A wire reel stands on top of a welding boom, carried by a post. The foot joins post and boom and lets the whole stand be taken off.

- The boom's top has an 8 mm wall with four M8 threads at ±72 mm along the boom and ±27 mm across it. These positions are the datum.
- The post is a 100 x 40 x 4 mm box tube, its long side along the boom. Its centre is 22 mm from the datum, toward the column.
- Reel, wire and axle weigh 35 kg. Their centre lies 65 mm from the datum on the side away from the column.
- Someone may knock the reel with 500 N along the boom, 370 mm above it.
- Room on the boom: a rail stands 45 mm from the datum, toward the column; on the other side the top is flat for 90 mm.
- 40 a year.

The knock is the larger load: 500 N × 370 mm = 185 N m. It tries to tip the foot over one end, 162 mm from the far pair of screws, so each of those takes about 570 N. That is light work for M8.

The plate is 180 x 89 mm, and its width leaves a gap of 1 mm beside the rail: its edge lies 44 mm from the datum, and the rail 45 mm. Its length puts the screws' centres 22 mm beyond the post's ends, where a key reaches them beside the weld. Between screws and post the plate bends with 1,140 × 22 = 25 N m, only 12 MPa at 12 mm thickness.

The thickness comes from the fastening: a standard M8 x 20 screw through 12 mm leaves 8 mm for the thread, exactly the boom's wall. It also keeps the foot flat when the post is welded on.

It is cut from S235 plate with 8 mm corners, and its four 9 mm holes are drilled in a jig.

The gap takes up errors in the plate, the threads and the welded rail. A plate 90 mm wide, centred on the holes, would touch the rail and leave only the screws' 0.5 mm play in their holes for them, so some feet would foul the rail. The pair of holes nearer the rail is 17 mm from the plate's edge, and the other pair 18 mm. The jig stops the plate by its rail edge, which is marked for the welder.

The post stands 22 mm from the datum, which leaves 2 mm of plate beside it at the rail. That is too narrow for a fillet weld on its 4 mm wall, so the post's designer is asked for a 3 mm bevel at 45 degrees along the lower end of that wall, and the weld is kept within the 2 mm.

The model, in FreeCAD:

```python
"""Reel foot."""

import FreeCAD as App
import Part
from FreeCAD import Vector

CLEAR = {3: 3.4, 4: 4.5, 5: 5.5, 6: 6.6, 8: 9, 10: 11, 12: 13.5, 16: 17.5, 20: 22}
REEL_FOOT = (180, 89, 12)
REEL_FOOT_EDGE = 44  # from the datum to the edge beside the rail, on +y; the rail stands at 45


def grid(across, along):
    return [(sx * across / 2, sy * along / 2) for sx in (-1, 1) for sy in (-1, 1)]


REEL_FOOT_HOLES = grid(144, 54)  # the boom's threads, about the datum

length, width, thickness = REEL_FOOT
foot = Part.makeBox(length, width, thickness, Vector(-length / 2, REEL_FOOT_EDGE - width, 0))
corners = [
    e
    for e in foot.Edges
    if abs(e.Vertexes[0].X - e.Vertexes[1].X) < 1e-6 and abs(e.Vertexes[0].Y - e.Vertexes[1].Y) < 1e-6
]
foot = foot.makeFillet(8, corners)
holes = [Part.makeCylinder(CLEAR[8] / 2, thickness + 2, Vector(x, y, -1)) for x, y in REEL_FOOT_HOLES]
foot = foot.cut(holes)

result = foot
Part.show(result)
```
